Two small headlamps show a pilot where the nose of a quadcopter is at dusk. Please design the lens that closes each barrel.

Measure from the seat inside the barrel, outward along its axis. The bore is 5.4 mm across from the seat to 2.7 mm, then flares to 6.8 mm; the barrel ends at 3.6 mm. The lens must stay behind that end, so that a fall lands on the barrel. A round 3 mm LED stands on the same axis, and its domed tip reaches 1.3 mm past the seat.

The lens is fitted from the front and has to stay in through vibration and a 1 m fall. It should look like a lamp when unlit. Outdoor use, 0 to 40 °C; 400,000 a year.

The LED's tip comes through the seat, so the lens is a plug with a hollow back: 3.2 mm across and 1.4 mm deep, which clears the tip by 0.1 mm. The plug is 5.34 mm across in the 5.4 mm bore. That leaves a thin gap for glue, and a small chamfer at the back helps it in.

I choose clear polycarbonate, injection moulded in a polished cavity. Acrylic is as clear but chips more easily when the nose strikes a floor.

The rim ends 2.5 mm from the seat. Inside it a shallow groove surrounds a dome that rises to 3.2 mm, 0.4 mm behind the barrel's end. Groove and dome catch the light and give the look of a lamp when it is off. In front of the LED the lens is 1.8 mm thick.

The part in FreeCAD (millimetres):

```python
"""Lamp lens. A plug with a domed face, along z from its seat."""

import math
import FreeCAD as App
import Part
from FreeCAD import Vector

LAMP = dict(front=-63.1, lens=5.4, seat=-59.5)

r, face = LAMP["lens"] / 2 - 0.03, LAMP["seat"] - LAMP["front"] - 1.1

# the dome's rounded shoulder, between its sloping side and its flat top
dome = 1.8
turn = math.atan2(1.0, 0.8)
cx, cz = 1.1 - dome * math.tan(turn / 2), face + 0.7 - dome
start, middle, end = [Vector(cx + dome * math.sin(a), 0, cz + dome * math.cos(a)) for a in (turn, turn / 2, 0)]
shoulder = Part.Arc(start, middle, end).toShape()

# half section in the XZ plane, from the flat top round to the dome's side
points = [(0, face + 0.7), (0, face - 1.1), (1.6, face - 1.1), (1.6, 0), (r - 0.25, 0), (r, 0.25), (r, face), (2.0, face), (1.9, face - 0.3)]
sides = Part.makePolygon([end] + [Vector(x, 0, z) for x, z in points] + [start])
profile = Part.Face(Part.Wire(sides.Edges + [shoulder]))

lens = profile.revolve(Vector(0, 0, 0), Vector(0, 0, 1), 360)

result = lens
Part.show(result)
```
